Drive air leaves a chemical pump in bursts, and a porous disc quietens it. This part holds the disc and lets the air out. The datum is the face of the muffler's base.
- The base has a 39 mm collar and, in front of it, an M33 x 2 thread 12 mm long. Its nose ends at 15.5 mm.
- The disc is 30 mm across and 3 mm thick, and lies on that nose. It must be held at its rim and be replaceable.
- Air arrives through a 5 mm passage; the outlet should have at least twice that area.
- The pump's head passes 22 mm from the axis.
- Acid fumes are about, so no metal.
- 600 a year.

The disc sets the inside. Its far face lies at 15.5 + 3 = 18.5 mm, so the 31 mm tapping bore ends there, on a ledge left by a 24 mm bore. The ledge grips the outer 3 mm of the disc as the cup is screwed on. Behind the disc, 4.5 mm of open room lets air from its whole middle reach the vents.

Eight 3 mm holes on an 18 mm circle give 57 mm², nearly three times the 20 mm² of the passage. They go through a 3 mm end wall.

The outside is 39 mm, the same as the collar, which leaves 3 mm of wall over the thread and 2.5 mm to the pump's head. Polypropylene stands the fumes. The cup is turned and threaded from bar, then drilled, and is 26 mm long.

The model, in FreeCAD:

```python
"""Muffler cup."""

import math

import FreeCAD as App
import Part
from FreeCAD import Vector

M33 = (33, 2)  # d, pitch
EDGE = 0.5
MUFFLER_D = 39
MUFFLER_L = 26
MUFFLER_STUD, MUFFLER_END, PLENUM_D = 12, 3, 24
POROUS_SEAT = 18.5
VENTS, VENT_D, VENT_CIRCLE = 8, 3, 18


def core(thread):
    """The tap drill."""
    d, pitch = thread
    return round(d - pitch, 1)


def depths(thread, length):
    """How deep a hole is tapped and drilled for a stud of that length."""
    d, pitch = thread
    spare = round(1.5 * pitch + 0.1, 1)
    return length + spare, length + 2 * spare


def drill(part, d, depth, base=Vector(0, 0, 0)):
    return part.cut(Part.makeCylinder(d / 2, depth, base))


def tap(part, thread, length):
    tapped, drilled = depths(thread, length)
    part = drill(part, core(thread), drilled)
    return drill(part, thread[0], tapped)


cup = Part.makeCylinder(MUFFLER_D / 2, MUFFLER_L)
rim = [e for e in cup.Edges if abs(e.CenterOfMass.z - MUFFLER_L) < 1e-6]
cup = cup.makeChamfer(2 * EDGE, rim)

cup = drill(cup, PLENUM_D, MUFFLER_L - MUFFLER_END)
cup = drill(cup, core(M33), POROUS_SEAT)
cup = tap(cup, M33, MUFFLER_STUD)

for i in range(VENTS):
    angle = 2 * math.pi * i / VENTS
    x = VENT_CIRCLE / 2 * math.cos(angle)
    y = VENT_CIRCLE / 2 * math.sin(angle)
    cup = drill(cup, VENT_D, MUFFLER_END, Vector(x, y, MUFFLER_L - MUFFLER_END))

result = cup.removeSplitter()
Part.show(result)
```
